One arm of a toy's lifting blade needs a bearing. It turns on a fixed M3 screw that stands out from the side wall, and the bearing must turn with the arm.

Datum: the arm's inner face, on the screw's axis. A fixed washer, Ø7, faces the arm at 5.2 mm, and about 0.2 mm of end play should remain. The arm is 3.4 mm thick and has a hole for a 1.7 × 5 mm screw, 6.5 mm from the axis. That screw's head is 3.2 mm wide and 1.4 mm high, and must keep clear of the washer.

The blade swings through 57° in all, slowly and not often, and loads the bearing with up to 2.2 N across the screw. It runs dry, indoors. Make 200 a year.

Slow swings under 2.2 N need no bought bearing. On a 3 mm screw and 5 mm of length the pressure is 2.2 / (3 × 5) = 0.15 MPa, which printed PETG carries dry.

The barrel is 7.2 mm in diameter and 5 mm long, which leaves the 0.2 mm of end play. Its 3.5 mm bore runs freely on the screw's thread.

A tab 1.8 mm thick reaches out to the fixing screw and makes the hub turn with the arm. Since the tab is thinner than the barrel, the screw's head ends 3.2 mm from the arm, well short of the washer. The remaining 3.2 mm of screw stays within the arm's thickness.

The hub prints solid, standing on its seat, so that the bore is upright and comes out round.

The model, in CadQuery:

```python
"""Pivot hub. The right arm's bearing, a barrel with a tab for its screw; z = 0 lies on the arm, the tab toward +x."""

import cadquery as cq

BODY_W = 74
SIDE_X = BODY_W / 2
LEAD_IN = 0.4
BLADE_W = 98
ARM_T = 3.4
ARM_OUT_X = BLADE_W / 2
ARM_IN_X = ARM_OUT_X - ARM_T
NUT_H = 2.4
WASHER_T = 0.5
PIVOT_HUB_D, HUB_TAB_T, HUB_TAB_R, HUB_SCREW_AT = 7.2, 1.8, 3, 6.5
PIVOT_BORE = 3.5
HUB_SCREW_CLEAR = 2
END_PLAY = 0.2
NUT_X = SIDE_X + WASHER_T
PIVOT_HUB_L = ARM_IN_X - (NUT_X + NUT_H + WASHER_T + END_PLAY)


def teardrop(root_r, tip_r, length):
    """Two circles along x and the tangents between them."""
    lean = (root_r - tip_r) / length
    nx, ny = lean, (1 - lean ** 2) ** 0.5
    return (
        cq.Workplane("XY")
        .moveTo(root_r * nx, -root_r * ny)
        .lineTo(length + tip_r * nx, -tip_r * ny)
        .threePointArc((length + tip_r, 0), (length + tip_r * nx, tip_r * ny))
        .lineTo(root_r * nx, root_r * ny)
        .threePointArc((-root_r, 0), (root_r * nx, -root_r * ny))
        .close()
    )


tab = teardrop(PIVOT_HUB_D / 2, HUB_TAB_R, HUB_SCREW_AT).extrude(HUB_TAB_T)
hub = (
    cq.Workplane("XY")
    .circle(PIVOT_HUB_D / 2)
    .extrude(PIVOT_HUB_L)
    .faces(">Z").edges().chamfer(LEAD_IN)
    .union(tab)
    .faces(">Z").workplane(origin=(0, 0, 0)).hole(PIVOT_BORE)
    .faces("<Z").edges(cq.selectors.RadiusNthSelector(0)).chamfer(LEAD_IN)
    .faces("<Z").workplane(origin=(HUB_SCREW_AT, 0, 0)).hole(HUB_SCREW_CLEAR)
)

result = hub
```
